- Holds the left half of a robot's hand pendant on the front of a column; a separate hook holds the right half.
- Datum: the column's front face, its vertical centre-line, and the floor.
- The face is 100 mm wide with 9 mm rounded edges. Two M5 threads lie 18 mm left of the centre-line, 662 and 713 mm up.
- Pendant: 250 mm wide, 38 mm thick, 2 kg. Its lower edge should rest about 600 mm up, and it is lifted out upward.
- Keep left of the centre-line.
- Someone may lean on the front edge with 100 N.
- Dry workshop, 1,000 a year.

One bent strip can be back, shelf and lip. I cut it from 2 mm galvanised sheet and fold it twice, which needs no special tool and no paint.

The shelf is 46 mm deep over all, so 42 mm stays free between back and lip, and 39 mm in front of low screw heads, for the 38 mm pendant. The lip is 16 mm high and only 28 mm wide. It stands at the outer end, 50 to 78 mm from the centre-line, where it holds the pendant well away from its middle. Its two upper corners stand out past the column where hands lift the pendant and people lean, and left square they could cut. So I round both to 5 mm and have all edges deburred.

The back rises 130 mm to take both screws. It narrows from 74 mm at the shelf to 26 mm at the top, since the bending is greatest at the fold. There, 100 N on the lip gives 100 × 44 / 49 = 90 MPa, under the 200 MPa or so at which such sheet usually yields.

The model, in FreeCAD:

```python
"""Left pendant hook."""

import math

import FreeCAD as App
import Part
from FreeCAD import Vector

CLEAR = {2: 2.4, 2.5: 2.7, 3: 3.4, 4: 4.5, 5: 5.5, 6: 6.6, 8: 9, 10: 11, 12: 13.5}
HOOK_SHEET, HOOK_FOOT, HOOK_HEIGHT, HOOK_INNER, HOOK_TOP, HOOK_OUTER = 2, 600, 130, 4, 30, 78
HOOK_SHELF = 46
HOOK_BEVEL = 18
HOOK_LIP = (28, 16)
HOOK_ROUND = 5  # radius of the lip's upper corners; all edges are deburred
HOOK_SCREW_X = 18
HOOK_SCREWS = (662, 713)


def polygon_face(points):
    return Part.Face(Part.makePolygon(points + points[:1]))


def channel_section(width, heights, sheet):
    """A sheet bent up at both ends, with an inside radius of one thickness."""
    w, (left, right) = width / 2, heights
    r = 2 * sheet
    c = w - r  # the bends are centred on y = -c and y = c, at z = r
    outer, inner = r * math.sqrt(0.5), sheet * math.sqrt(0.5)

    def line(y1, z1, y2, z2):
        return Part.LineSegment(Vector(0, y1, z1), Vector(0, y2, z2)).toShape()

    def arc(y1, z1, y2, z2, y3, z3):
        return Part.Arc(Vector(0, y1, z1), Vector(0, y2, z2), Vector(0, y3, z3)).toShape()

    return Part.Face(Part.Wire([
        line(-w, left, -w, r),
        arc(-w, r, -c - outer, r - outer, -c, 0),
        line(-c, 0, c, 0),
        arc(c, 0, c + outer, r - outer, w, r),
        line(w, r, w, right),
        line(w, right, w - sheet, right),
        line(w - sheet, right, w - sheet, r),
        arc(w - sheet, r, c + inner, r - inner, c, sheet),
        line(c, sheet, -c, sheet),
        arc(-c, sheet, -c - inner, r - inner, sheet - w, r),
        line(sheet - w, r, sheet - w, left),
        line(sheet - w, left, -w, left),
    ]))


def make_pendant_hook(side):
    """The right (side 1) or left (side -1) hook; its back lies on y = 0 and its shelf on z = 0."""
    t, (lip_width, lip_height) = HOOK_SHEET, HOOK_LIP
    lip = HOOK_OUTER - lip_width
    section = channel_section(HOOK_SHELF, (lip_height, HOOK_HEIGHT), t)
    section.translate(Vector(HOOK_INNER, -HOOK_SHELF / 2, 0))
    hook = section.extrude(Vector(HOOK_OUTER - HOOK_INNER, 0, 0))

    # the back narrows upward
    back = polygon_face([
        Vector(HOOK_OUTER, 0, 6 * t),
        Vector(HOOK_OUTER, 0, HOOK_HEIGHT),
        Vector(HOOK_TOP, 0, HOOK_HEIGHT),
    ])
    hook = hook.cut(back.extrude(Vector(0, -t, 0)))

    # the shelf narrows to the lip
    shelf = polygon_face([
        Vector(HOOK_INNER, -HOOK_SHELF, 0),
        Vector(lip, -HOOK_SHELF, 0),
        Vector(lip, 3 * t - HOOK_SHELF, 0),
        Vector(HOOK_INNER + HOOK_BEVEL, 3 * t - HOOK_SHELF, 0),
        Vector(HOOK_INNER, 3 * t + HOOK_BEVEL - HOOK_SHELF, 0),
    ])
    hook = hook.cut(shelf.extrude(Vector(0, 0, lip_height))).removeSplitter()

    corners = [e for e in hook.Edges
               if abs(e.CenterOfMass.z - lip_height) < 0.01 and abs(e.Length - t) < 0.01]
    hook = hook.makeFillet(HOOK_ROUND, corners)  # hands pass here

    for z in HOOK_SCREWS:
        hook = hook.cut(Part.makeCylinder(CLEAR[5] / 2, 3 * t, Vector(HOOK_SCREW_X, t, z - HOOK_FOOT), Vector(0, -1, 0)))
    if side < 0:
        hook = hook.mirror(Vector(0, 0, 0), Vector(1, 0, 0))
    return hook


result = make_pendant_hook(-1)
Part.show(result)
```
